Design the drive end of a sweeping deck. It closes the deck's hood, holds two brush rollers and carries their motor and gears. Positions are (y to the rear, z above the floor) in mm.

- Hood: y −181 to −59.5, top z 110; M4 threads in its end at (−175, 50), (−66, 54), (−116, 102).
- Rollers: 54 across, axes (−146, 27) and (−90, 27), in ball bearings 22 across and 7 wide with a 25 × 1.5 flange on the roller side.
- Motor: 42 across, 1.1 kg, at (−86, 84), with a 16 mm centring boss and three M4 threads on radius 16, at 57°, 177° and 297° up from rearward. A belt runs from it to the rear roller and pulls with up to 168 N. It needs 2 mm of adjustment.
- Two idler gears: on M5 shoulder screws at (−131.8, 50.5) and (−104.3, 50.5).

Wet grit gets everywhere. The plate must stay clear of the floor. 2,000 a year.

Gears, belt and bearings all depend on the distances between their centres, so I put every one of them in a single flat plate. Laser cutting 5 mm aluminium 6061-T6 gives the outline and holes in one setting. The bearing seats are then reamed to 21.99 mm for a press fit, and the plate is anodised against the wet with these seats plugged. A layer of 0.01 to 0.02 mm would close them by about as much, and squeeze the play out of the bearings.

At 5 mm, the plate lets each bearing stand 0.5 mm proud on the outside, so a gear can bear on the inner ring without rubbing. The two idler holes are tapped M5 straight into the plate.

The motor's boss and its three screws sit in slots that point along the belt. They let it move 0.5 mm in and 1.5 mm out, which is the 2 mm asked for.

The lower edge is at z 8.5, which leaves 7.5 mm of metal under the bearing seats and keeps the plate off the floor while the rollers touch it.

The part in CadQuery (millimetres):

```python
"""Sweep drive plate."""

import math
import cadquery as cq

SIDES = (1, -1)
END_T = 5
SWEEP_D, SWEEP_Y = 54, (-146, -90)
SWEEP_AXES = [(y, SWEEP_D / 2) for y in SWEEP_Y]
SWEEP_HOOD = (-181, -110, -59.5, 110, 60.5)  # front y, step y, rear y, top z, z behind the step
SWEEP_PORTS = [(-175, 50), (-66, 54), (-116, 102)]
SWEEP_LOW = 8.5
SWEEP_MOTOR, SWEEP_MOTOR_TURN = (-86, 84), 57  # for a belt 183-3M
MOTOR_HOLE_R = 16
BELT_TAKE_UP = (-0.5, 1.5)
BEARING = (8, 22, 7, 25, 1.5)  # F608: bore, outside, width, flange and its width
BEARING_SEAT = BEARING[1] - 0.01  # N7
MODULE = 1.25
TEETH = 22
GEAR_PITCH = MODULE * TEETH
IDLER_RISE = math.sqrt(GEAR_PITCH ** 2 - ((SWEEP_Y[1] - SWEEP_Y[0] - GEAR_PITCH) / 2) ** 2)
IDLERS = [(sum(SWEEP_Y) / 2 - s * GEAR_PITCH / 2, SWEEP_D / 2 + IDLER_RISE) for s in SIDES]


def polar(radius, degrees, about=(0, 0)):
    return about[0] + radius * math.cos(math.radians(degrees)), about[1] + radius * math.sin(math.radians(degrees))


SIDE = "YZ"  # (y, z) over x


def motor_screws(motor, turn):
    return [polar(MOTOR_HOLE_R, turn + 120 * k, motor) for k in range(3)]


def take_up(d, spots, way):
    """A slot through an end plate, in which a motor slides along its belt."""
    middles = [polar(sum(BELT_TAKE_UP) / 2, way, at) for at in spots]
    length = BELT_TAKE_UP[1] - BELT_TAKE_UP[0] + d
    return cq.Workplane(SIDE).pushPoints(middles).slot2D(length, d, way).extrude(END_T)


def end_plate(corners, axes, ports, motor, turn, port=4.5):
    """An end of a deck, from x = 0 to its thickness."""
    plate = cq.Workplane(SIDE).polyline([(y, z) for y, z, _ in corners]).close().extrude(END_T)
    for y, z, radius in corners:
        plate = plate.edges(cq.selectors.NearestToPointSelector((END_T / 2, y, z))).fillet(radius)
    way = math.degrees(math.atan2(motor[1] - axes[-1][1], motor[0] - axes[-1][0]))
    return (
        plate
        .cut(cq.Workplane(SIDE).pushPoints(axes).circle(BEARING_SEAT / 2).extrude(END_T))
        .cut(cq.Workplane(SIDE).pushPoints(ports).circle(port / 2).extrude(END_T))
        .cut(take_up(16.3, [motor], way))
        .cut(take_up(4.5, motor_screws(motor, turn), way))
    )


front, _, rear, top, _ = SWEEP_HOOD
plate = end_plate(
    [(front - 2, 16, 3), (front + 16, SWEEP_LOW, 8), (rear + 1, SWEEP_LOW, 4), (rear + 1, top, 20), (front - 2, top, 4)],
    SWEEP_AXES, SWEEP_PORTS, SWEEP_MOTOR, SWEEP_MOTOR_TURN,
)

result = plate.cut(cq.Workplane(SIDE).pushPoints(IDLERS).circle(5 / 2).extrude(END_T))
```
